A rubber pump diaphragm, 2 mm thick and 100 mm across, would balloon under pressure. It needs a layer inside that carries the tension while the rubber seals.

- The diaphragm's rim is clamped outside 89 mm diameter. Its middle is clamped between 60 mm discs, which are flat inside 58 mm.
- Between 60 and 88 mm it is free. The middle travels from 2.5 mm below the rim to 2.5 mm above it, 1,575 times a minute.
- Pressure on the free part: up to 4.4 bar.
- Both clamps must grip the layer. It must keep clear of a 42 mm spigot at the centre.
- Rubber covers both faces and must bond to it.
- Up to 80 °C in use; 10,000 a year.

At mid-stroke the free ring has 1.6% of slack and bulges to a radius of about 23 mm, so the cloth pulls 0.44 N/mm² × 23 mm = 10 N per millimetre of width, and more at the ends. A thin nylon cloth can carry that and still bend at every stroke. At 0.3 mm it leaves most of the 2 mm to the rubber.

A flat cloth would have to stretch at both ends of travel: the slope there is √(14² + 2.5²) = 14.2 mm long, 1.6% more than the flat ring. The cloth is therefore formed over a pad into a 2.5 mm dish and has that length from the start.

It is trimmed to a ring. The 48 mm hole leaves 5 mm under the flat of the discs and stays 3 mm off the spigot. The outer edge, at 100 mm, runs right through the rim clamp.

The model, in OpenSCAD:

```openscad
// Diaphragm ply.

$fn = 192;

THROAT_R = 44;
THROW = 2.5;
DISC_D = 60;
DIAPHRAGM_D = 100;
DIAPHRAGM_T = 2;
PLY_T = 0.3;
PLY_HOLE = 48;

// A layer of the diaphragm, z over its underside, as it lies at the bottom of the stroke.
function dished(z) = [
    [PLY_HOLE / 2, z - THROW],
    [DISC_D / 2, z - THROW],
    [THROAT_R, z],
    [DIAPHRAGM_D / 2, z]
];

function reversed(points) = [for (i = [len(points) - 1 : -1 : 0]) points[i]];

rotate_extrude()
    polygon(concat(
        dished((DIAPHRAGM_T - PLY_T) / 2),
        reversed(dished((DIAPHRAGM_T + PLY_T) / 2))
    ));
```
